Please design the ring that joins the shaft to the two roller rows of a self-aligning bearing. Measure from the bearing's centre, on the axis at mid-width.

The shaft is solid, 55 mm, k5 to n6, with a 66 mm shoulder and a fillet up to 2 mm. The ring is 43 mm wide.

Each row has 13 barrel rollers of 18 mm diameter. Their middles lie 45.68 mm from the centre, on lines 12.5° from the mid-plane, with their axes square to those lines and leaning inward toward the ring faces. The crown has a 53 mm profile radius and is 15.6 mm long. Leave 0.02 mm to each roller.

A sheet cage at each end has a 69.4 mm bore, 18.8 to 20.3 mm from the mid-plane; the ring steadies it with about 0.2 mm of radial play. A loose ring of 86 mm bore between the rows must not touch.

Shocks reach 110 kN radial, 22 kN on one roller. We make 20,000 a year.

Two hollow raceways, mirrored about the mid-plane, follow the barrels. Their 54.7 mm profile radius is 3 percent above the rollers' 53 mm, so load starts mid-roller and not at the corners.

The crowns come within 0.45 mm of the mid-plane, so the raceways run to 0.38 mm from it. A narrow land of 76.1 mm diameter is left between them, well clear of the 86 mm ring. There are no ribs, so the grinding wheel runs out freely.

Toward the faces each raceway flattens to 69.0 mm, and that ground end steadies the cage. The wall there is 7.0 mm, less where the bore is rounded. A 1.2 mm deep chamfer ends at 66.5 mm, just outside the shaft shoulder. The bore's rounded entry, 2.2 mm, clears the fillet.

The material is 100Cr6 for the 22 kN contacts: forged, turned, hardened, then ground on faces, bore, raceways and land.

The model, in FreeCAD:

```python
"""Inner ring."""

from math import cos, radians, sin, sqrt

import FreeCAD as App
import Part
from FreeCAD import Vector

BORE = 55  # ISO 15 and ISO 492 normal, for a shaft k5 to n6
WIDTH = 43
HALF = WIDTH / 2
SPHERE_R = 54.7  # outer raceway, and the profile of both inner raceways
CONTACT_ANGLE = 12.5
CLEARANCE = 0.08  # radial, ISO 5753 group C3, so that some is left on a tight, warm shaft
ROLLER_D = 18
BORE_CORNER, BORE_CORNER_R = 2.2, 3.5  # clears a 2 mm fillet
INNER_FACE_D, INNER_CHAMFER_DEPTH = 66.5, 1.2
LAND_D = 76.1  # between the raceways
SIN, COS = sin(radians(CONTACT_ANGLE)), cos(radians(CONTACT_ANGLE))
GAP = CLEARANCE / 4 * COS  # between a roller and each raceway
ROLLER_AT = SPHERE_R - GAP - ROLLER_D / 2  # from the centre, along the line of contact
RACE_AT = ROLLER_AT - ROLLER_D / 2 - GAP + SPHERE_R  # centre of an inner raceway's profile, on the same line
RACE_Z = HALF - INNER_CHAMFER_DEPTH
LAND_Z = RACE_AT * SIN - sqrt(SPHERE_R**2 - (RACE_AT * COS - LAND_D / 2) ** 2)


def race_r(z):
    """Radius of an inner raceway at z from the mid-plane."""
    return RACE_AT * COS - sqrt(SPHERE_R**2 - (abs(z) - RACE_AT * SIN) ** 2)


def line(a, b):
    """Edge between two (radius, z) points."""
    return Part.LineSegment(Vector(a[0], 0, a[1]), Vector(b[0], 0, b[1])).toShape()


def arc(a, mid, b):
    """Arc edge through three (radius, z) points."""
    return Part.Arc(Vector(a[0], 0, a[1]), Vector(mid[0], 0, mid[1]), Vector(b[0], 0, b[1])).toShape()


r = BORE / 2
sagitta = BORE_CORNER_R - sqrt(BORE_CORNER_R**2 - BORE_CORNER**2 / 2)
corner_mid = BORE_CORNER / 2 - sagitta / sqrt(2)  # middle of the corner arc, from the bore and from the side face
race_mid = (RACE_Z + LAND_Z) / 2

bore_bottom = (r, BORE_CORNER - HALF)
bore_top = (r, HALF - BORE_CORNER)
top_inner = (r + BORE_CORNER, HALF)
top_outer = (INNER_FACE_D / 2, HALF)
race_top = (race_r(RACE_Z), RACE_Z)
land_top = (LAND_D / 2, LAND_Z)
land_bottom = (LAND_D / 2, -LAND_Z)
race_bottom = (race_r(RACE_Z), -RACE_Z)
bottom_outer = (INNER_FACE_D / 2, -HALF)
bottom_inner = (r + BORE_CORNER, -HALF)

profile = Part.Wire(
    [
        line(bore_bottom, bore_top),
        arc(bore_top, (r + corner_mid, HALF - corner_mid), top_inner),
        line(top_inner, top_outer),
        line(top_outer, race_top),
        arc(race_top, (race_r(race_mid), race_mid), land_top),
        line(land_top, land_bottom),
        arc(land_bottom, (race_r(race_mid), -race_mid), race_bottom),
        line(race_bottom, bottom_outer),
        line(bottom_outer, bottom_inner),
        arc(bottom_inner, (r + corner_mid, corner_mid - HALF), bore_bottom),
    ]
)
ring = Part.Face(profile).revolve(Vector(0, 0, 0), Vector(0, 0, 1), 360)

result = ring
Part.show(result)
```
